Pivot pin between a gripper's jaw carrier and one finger link.
- 200 a year: eight in each robot.
- Distances count from the gripper's middle plane, outward.
- The carrier's cheek spans 29 to 35.8 mm, with a 6 mm hole. The pin goes in from inside the fork, and must not turn or work its way outward.
- The link's bronze bush, 6 mm bore, spans 36 to 42 mm and turns through about 74°.
- A DIN 6799 clip, size 5 and 0.7 mm thick, keeps the link on.
- Load: up to 550 N across the pin, at the bush, with the motor's current limited as the jaws open.
- Mud, water and decontaminant.

The pin is a short cantilever. From the end of its fit to the middle of the bush is 3.8 mm, so 550 N gives 2.1 N m, or about 100 MPa on 5.95 mm. Stainless 303 carries that unhardened, resists washing down, and turns cleanly from bar.

In the cheek the pin measures 6.03 mm, a press fit that stops it turning. A 9 mm head, 1.5 mm thick, rests on the cheek's inner face and stops it moving outward.

Before it leaves the cheek it tapers to 5.95 mm, so the pressed length never enters the bush and the link turns freely.

The clip's groove starts at 42.4 mm. That leaves the link 0.4 mm of play, so grit does not jam it. Another 1.75 mm of pin beyond the groove backs the clip.

The model, in CadQuery:

```python
"""Finger pin. Pressed into the carrier from inside; z counts from the gripper's middle."""

import cadquery as cq

LINK_T = 6
LINK_Z = 36
CLIP_PLAY = 0.4
FORK_IN = 29

edge = 0.3
groove = LINK_Z + LINK_T + CLIP_PLAY

# The half section through corners (radius, z)
section = [
    (0, FORK_IN - 1.5),
    (9 / 2 - edge, FORK_IN - 1.5),
    (9 / 2, FORK_IN - 1.5 + edge),
    (9 / 2, FORK_IN - edge),
    (9 / 2 - edge, FORK_IN),
    (6.03 / 2, FORK_IN),
    (6.03 / 2, LINK_Z - 0.8),
    (5.95 / 2, LINK_Z - 0.3),
    (5.95 / 2, groove),
    (5 / 2, groove),
    (5 / 2, groove + 0.75),
    (5.95 / 2, groove + 0.75),
    (5.95 / 2, groove + 2.5 - edge),
    (5.95 / 2 - edge, groove + 2.5),
    (0, groove + 2.5),
]
pin = cq.Workplane("XZ").polyline(section).close().revolve(360, (0, 0, 0), (0, 1, 0))

result = pin
```
